Body of a small four-wheel robot base carrying 5.4 kg; 120 a year. Datum: centre of its top face, x left, y rear, z up (mm).

- Four gearmotors fitted from below, axes along x at y ±101.5, z −22.5: gearbox 32 across, pilot 19 standing 2 proud, four M3 on a 26 circle at 45°. Each wheel loads its shaft with 29 N, 35 outside the wall.
- Room: 206 wide, 270 long.
- Battery dock on top: M4 at (±25, −18) and (±25, 46); connector 11.5 across at (0, 28); 100 N lift.
- Upper deck: M3 at (±87, ±116).
- Keyed M12 switch (−62, 66); fuse M3 (20, 116); clip M4 (−40, −32.5).
- Heat sink beneath: M2.5 at (±19.05, 5.8) and (±19.05, −45), heads flush.
- Front: antenna grommets, 3.2 holes, x ±8, z −20.
- Belly cover: top face at z −39.5, M4 at (±87.7, ±66). End strips 6.5 × 2.28 share that level.

Nearly everything hangs from one top plate and two side walls, so I fold them from a single sheet: 5052-H32 aluminium, 2.28 mm, which bends at a radius of its own thickness and welds well. The laser cuts all the holes in the flat. Four walls fold down, and TIG seams close the corners, with 2 mm reliefs at the bends.

The tray is 204 × 254 × 41 mm, which keeps the upper deck's holes on flat metal. The motor pilots sit in 19.3 mm holes; standing 2 mm proud, they stay within the sheet.

The cover needs a seat that lets the motors in from below. Two return flanges, 24 mm deep and 156 mm long, lie between the gearboxes and end 7.5 mm short of them. They have countersunk 6 mm holes for M4 rivet nuts. Notches at the ends of the side walls seat the end strips and set their height.

The heat sink's holes are countersunk, so the dock lies flat over two of them.

The model, in CadQuery:

```python
"""Chassis. z = 0 is the top of the deck."""

import math
import cadquery as cq

WIDTH, LENGTH, DEPTH = 204, 254, 41
DECK_Z = 98.5
SHEET = 2.28  # 0.090 inch
BEND_R = SHEET
SEAM_GAP = 0.2  # root gap of the four TIG welded corner seams
RELIEF_D = 2  # bend relief at each corner, which the weld fills
STANDOFF_AT, STANDOFF_D = (87, 116), 3.2  # for the optional upper deck
ANTENNA_X = 8
ANTENNA_Z = 78.5
ANTENNA_HOLE = 3.2
CLIP_SCREW_AT = (-40, -32.5)
FUSE_SCREW_AT = (20, 116)
OUTLET_Y, OUTLET_HOLE = 28, 13  # passes the dock's XT30 socket
SWITCH_AT, SWITCH_HOLE = (-62, 66), 12.2  # in the deck, beside the battery
SWITCH_KEY = (1.6, 0.8)  # width and depth of the key that stops the switch from turning
CLEAR = {2.5: 2.9, 3: 3.4, 4: 4.5, 6: 6.6}  # clearance holes
WALL_X, WALL_Y = WIDTH / 2 - SHEET, LENGTH / 2 - SHEET  # inner faces
FLAT_X, FLAT_Y = WALL_X - BEND_R, WALL_Y - BEND_R  # where the bends begin
LEDGE_Z = 59  # the cover lies flat on the ledges of all four walls, 1 under the gearboxes
LEDGE_L, LEDGE_Y, LEDGE_RELIEF = 24, 78, 2.4  # the side walls are folded in between the motors
END_LEDGE_W, END_LEDGE_PLAY = 6.5, 0.2  # a strip welded inside each end wall, narrow enough for the motors to pass
RIVET_X, RIVET_Y, RIVET_HOLE = 12, 66, 6  # for an M4 blind rivet nut
RIVET_HEAD = 7
LEDGE_BEND_Z = LEDGE_Z + SHEET + BEND_R
NOTCH_Y, NOTCH_Z = WALL_Y - END_LEDGE_W - END_LEDGE_PLAY, LEDGE_Z + SHEET  # the end ledges' seats in the side walls
WHEELBASE = 203
TYRE_D = 152
AXLE_Z = TYRE_D / 2
BEARING_D = 19
PILOT_D = BEARING_D
MOUNT_CIRCLE = 26
DOCK_SCREW_X, DOCK_SCREWS_Y = 25, (-18, 46)
DRIVER_Y = -19.6
DRIVER_FEET = (38.1, 50.8)
SINK_HEAD = 5.6  # ISO 10642 M2.5
CORNERS = [(1, -1), (-1, -1), (-1, 1), (1, 1)]  # front left, front right, rear right, rear left


def polar(r, angle):
    return r * math.cos(math.radians(angle)), r * math.sin(math.radians(angle))


def block(width, y, z, x=0):
    """A box of that width about x, from y[0] to y[1] and from z[0] to z[1]."""
    return (cq.Workplane("XY")
            .box(width, y[1] - y[0], z[1] - z[0], centered=(True, False, False))
            .translate((x, y[0], z[0])))


def grown(span, by):
    return span[0] - by, span[1] + by


def deck_holes():
    """x, y and diameter of the plain holes in the deck."""
    return [*((sx * STANDOFF_AT[0], sy * STANDOFF_AT[1], STANDOFF_D) for sx in (-1, 1) for sy in (-1, 1)),
            *((sx * DOCK_SCREW_X, y, CLEAR[4]) for sx in (-1, 1) for y in DOCK_SCREWS_Y),
            (*CLIP_SCREW_AT, CLEAR[4]), (*FUSE_SCREW_AT, CLEAR[3]), (0, OUTLET_Y, OUTLET_HOLE)]


def motor_holes():
    """y, height and diameter of the holes in each side wall: the gearbox's pilot and its four M3 on a circle of 26."""
    pattern = [(0, 0, PILOT_D + 0.3), *((*polar(MOUNT_CIRCLE / 2, 45 + 90 * k), CLEAR[3]) for k in range(4))]
    return [(sy * WHEELBASE / 2 + u, AXLE_Z + v, d) for sy in (-1, 1) for u, v, d in pattern]


def driver_feet():
    return [(sx * DRIVER_FEET[0] / 2, DRIVER_Y + sy * DRIVER_FEET[1] / 2) for sx in (-1, 1) for sy in (-1, 1)]


def switch_hole():
    x, y = SWITCH_AT
    key = cq.Workplane("XY").center(x, y + SWITCH_HOLE / 2).rect(SWITCH_KEY[0], 2 * SWITCH_KEY[1]).extrude(-SHEET)
    return cq.Workplane("XY").center(x, y).circle(SWITCH_HOLE / 2).extrude(-SHEET).cut(key)


def channel(width, length):
    """The deck with two walls turned down, running along y."""
    span = (-length / 2, length / 2)
    outer = block(width, span, (-DEPTH, 0)).edges("|Y and >Z").fillet(BEND_R + SHEET)
    inner = block(width - 2 * SHEET, span, (-DEPTH, -SHEET)).edges("|Y and >Z").fillet(BEND_R)
    return outer.cut(inner)


def ledge():
    """The return flange at +x, with its bend."""
    low, bend = LEDGE_Z - DECK_Z, LEDGE_BEND_Z - DECK_Z
    outer_u, outer_v = polar(BEND_R + SHEET, -45)
    inner_u, inner_v = polar(BEND_R, -45)
    return (cq.Workplane("XZ")
            .moveTo(WALL_X - LEDGE_L, low)
            .lineTo(FLAT_X, low)
            .threePointArc((FLAT_X + outer_u, bend + outer_v), (WIDTH / 2, bend))
            .lineTo(WALL_X, bend)
            .threePointArc((FLAT_X + inner_u, bend + inner_v), (FLAT_X, low + SHEET))
            .lineTo(WALL_X - LEDGE_L, low + SHEET)
            .close()
            .extrude(LEDGE_Y, both=True))


def side_nuts():
    return [(sx * (WALL_X - RIVET_X), sy * RIVET_Y) for sx, sy in CORNERS]


def corner_round():
    """Angle round an end wall's bend and half width there: it follows the side wall's bend."""
    return [(a, FLAT_X + polar(BEND_R + SHEET, a)[1]) for a in (0, 30, 60, 90)]


wall = (-DEPTH, -BEND_R - SHEET)
deck = cq.Workplane("XY")
chassis = channel(WIDTH, 2 * FLAT_Y)

# the end walls lap over the side walls; the welded corners are dressed round by hand, and drawn square
ends = channel(LENGTH, WIDTH).rotate((0, 0, 0), (0, 0, 1), 90)
ends = ends.cut(
    cq.Workplane("XY")
    .pushPoints([(-WIDTH / 2, 0), (WIDTH / 2, 0)])
    .rect(WIDTH - 2 * FLAT_X, 2 * FLAT_Y)
    .extrude(-DEPTH)
)
for sx, sy in CORNERS:
    sections = [
        cq.Wire.makePolygon(
            [cq.Vector(sx * x, sy * (FLAT_Y + polar(r, 90 - a)[0]), wall[1] + polar(r, 90 - a)[1])
             for x, r in ((edge, 1), (WIDTH, 1), (WIDTH, 7), (edge, 7))],
            close=True,
        )
        for a, edge in corner_round()
    ]
    ends = ends.cut(cq.Workplane(obj=cq.Solid.makeLoft(sections, True)))
chassis = chassis.union(ends)

for side in (-1, 1):
    chassis = chassis.union(block(SHEET, grown((-WALL_Y, WALL_Y), -SEAM_GAP), wall, side * (WALL_X + SHEET / 2)))

# room for the return flanges, with a relief at each end
bend_z = LEDGE_BEND_Z - DECK_Z
chassis = chassis.cut(block(2 * WIDTH, (-LEDGE_Y, LEDGE_Y), (bend_z - DEPTH, bend_z)))
chassis = chassis.cut(
    cq.Workplane("YZ")
    .pushPoints([(sy * (LEDGE_Y + LEDGE_RELIEF / 2), bend_z + LEDGE_RELIEF - DEPTH / 2) for sy in (-1, 1)])
    .slot2D(DEPTH, LEDGE_RELIEF, 90)
    .extrude(WIDTH, both=True)
)
# seats for the end ledges
chassis = chassis.cut(
    cq.Workplane("YZ")
    .pushPoints([(sy * (WALL_Y + NOTCH_Y) / 2, NOTCH_Z - DECK_Z - DEPTH / 2) for sy in (-1, 1)])
    .rect(WALL_Y - NOTCH_Y, DEPTH)
    .extrude(WIDTH, both=True)
)
chassis = chassis.union(ledge()).union(ledge().mirror("YZ"))

under_ledges = cq.Workplane(cq.Plane(origin=(0, 0, LEDGE_Z - DECK_Z), xDir=(1, 0, 0), normal=(0, 0, -1)))
chassis = (chassis.copyWorkplane(under_ledges)
           .pushPoints(side_nuts())
           .cskHole(RIVET_HOLE, RIVET_HEAD, 90, depth=2 * SHEET))

chassis = chassis.cut(
    cq.Workplane("XY")
    .rarray(2 * FLAT_X, 2 * FLAT_Y, 2, 2)
    .circle(RELIEF_D / 2)
    .extrude(SHEET + BEND_R, both=True)
)
for x, y, d in deck_holes():
    chassis = chassis.copyWorkplane(deck).pushPoints([(x, y)]).hole(d, 2 * SHEET)
chassis = (chassis.copyWorkplane(deck)
           .pushPoints(driver_feet())
           .cskHole(CLEAR[2.5], SINK_HEAD, 90, depth=2 * SHEET))  # for ISO 10642 M2.5

for y, z, d in motor_holes():
    chassis = chassis.cut(cq.Workplane("YZ").center(y, z - DECK_Z).circle(d / 2).extrude(WIDTH, both=True))
chassis = chassis.cut(
    cq.Workplane("XZ")
    .pushPoints([(-ANTENNA_X, ANTENNA_Z - DECK_Z), (ANTENNA_X, ANTENNA_Z - DECK_Z)])
    .circle(ANTENNA_HOLE / 2)
    .extrude(LENGTH)
)
chassis = chassis.cut(switch_hole())

result = chassis
```
